We need the first gear of a toy's drive, 300,000 a year. It sits on a motor's knurled steel shaft, 1 mm across and 5 mm long, measured from the motor's face.

It drives a nylon wheel of 28 teeth, module 0.3, 20° pressure angle, without profile shift. The wheel's axis is 5.835 mm from the shaft's. Its 1.6 mm face is centred 4.1 mm from the motor's face. The reduction is 2.8 to 1.

The gear is fitted to the motor first, and gear and shaft then pass through a 4.2 mm hole. The gear case's floor is 7.4 mm from the motor's face. Top speed is 30,000 rpm; torque is 0.54 mN m in hover and 1.1 mN m when the drive is blocked. It runs in light grease and must be quiet.

A ratio of 2.8 against 28 teeth means 10 teeth. So few would be undercut without a profile shift of at least (17 - 10)/17 = 0.41. The given centres are 0.135 mm over the nominal 5.7, which is a shift of 0.45, so the flanks stay whole. The tips measure 3.8 mm and pass the 4.2 mm hole.

Acetal runs well against the nylon wheel and moulds accurately at this size. When blocked, the teeth carry 1.1/1.54 = 0.7 N.

The bore is 0.96 mm, a press fit on the knurl, and leaves 0.72 mm of wall under the teeth. It is blind: its 0.8 mm floor stops on the shaft's end and so sets the height without a gauge. The gate goes on that closed end, which touches nothing. The length of 3.7 mm covers the wheel's whole face and gives the press fit more grip than the face width alone would.

The part in CadQuery (millimetres):

```python
"""Pinion. Its closed end is at z = 0, 5.8 from the motor's face, and +z points to the motor.

GEAR_MID, PINION_Z, CEILING and ROOF are heights from the centre of the toy's ball; the motor's face is at ROOF.
"""

import math
import cadquery as cq

LEAD_IN = 0.3
PRESS = 0.04  # moulded bores are this much under the knurled steel that is pressed into them
MODULE, PRESSURE_ANGLE, SHIFT, BACKLASH = 0.3, 20, 0.45, 0.08  # the backlash bears 0.1 of error in the centres
ADDENDUM, SMALL_ADDENDUM, DEDENDUM = 1.1, 0.9, 1.45  # in modules: long teeth stay in mesh over the bearings' play
PINION_TEETH = 10
GEAR_MID = -1.7
PINION_L = 3.7
PINION_Z = -3.4
MOTOR_SHAFT = 1
MOTOR_SHAFT_L = 5
CASE_WALL = 0.8
CASE_HALF = 3.3  # half the gear room's height


def sin(angle):
    return math.sin(math.radians(angle))


def cos(angle):
    return math.cos(math.radians(angle))


def polar(r, angle):
    return (r * cos(angle), r * sin(angle))


CEILING = GEAR_MID + CASE_HALF
ROOF = CEILING + CASE_WALL


def bore(d, mouth, bottom, lead_in=LEAD_IN):
    """A plain hole with a lead-in at its mouth."""
    lead_end = mouth + math.copysign(lead_in, bottom - mouth)
    return (
        cq.Workplane("XZ")
        .polyline([(0, bottom), (d / 2, bottom), (d / 2, lead_end), ((d + lead_in) / 2, mouth), (0, mouth)])
        .close()
        .revolve(360, (0, 0), (0, 1))
    )


def root_radius(teeth, shift=0):
    return MODULE * (teeth / 2 + shift - DEDENDUM)


def toothed(teeth, shift=0):
    """An involute gear's outline, with a tooth on +x; under the base circle its flanks run radially."""
    pitch_r = MODULE * teeth / 2
    base_r, root_r, tip_r = pitch_r * cos(PRESSURE_ANGLE), root_radius(teeth, shift), pitch_r + MODULE * (shift + (SMALL_ADDENDUM if shift > 0 else ADDENDUM))
    involute = lambda r: math.tan(a := math.acos(min(base_r / r, 1))) - a
    thickness = MODULE * (math.pi / 2 + 2 * shift * sin(PRESSURE_ANGLE) / cos(PRESSURE_ANGLE)) - BACKLASH / 2
    half = lambda r: math.degrees(thickness / (2 * pitch_r) + involute(pitch_r) - involute(r))
    flank = [base_r + (tip_r - base_r) * k / 4 for k in range(5)]
    outline = cq.Workplane("XY").moveTo(*polar(root_r, -half(root_r)))
    for k in range(teeth):
        a, step = 360 * k / teeth, 360 / teeth
        rising = [polar(r, a - half(r)) for r in flank]
        falling = [polar(r, a + half(r)) for r in reversed(flank)]
        outline = (
            outline.lineTo(*rising[0])
            .spline(rising[1:], includeCurrent=True)
            .lineTo(*falling[0])
            .spline(falling[1:], includeCurrent=True)
            .lineTo(*polar(root_r, a + half(root_r)))
            .lineTo(*polar(root_r, a + step - half(root_r)))
        )
    return outline.close()


result = (
    toothed(PINION_TEETH, SHIFT)
    .extrude(PINION_L)
    .cut(bore(MOTOR_SHAFT - PRESS, PINION_L, ROOF - MOTOR_SHAFT_L - PINION_Z))  # its floor stops on the shaft's end
)
```
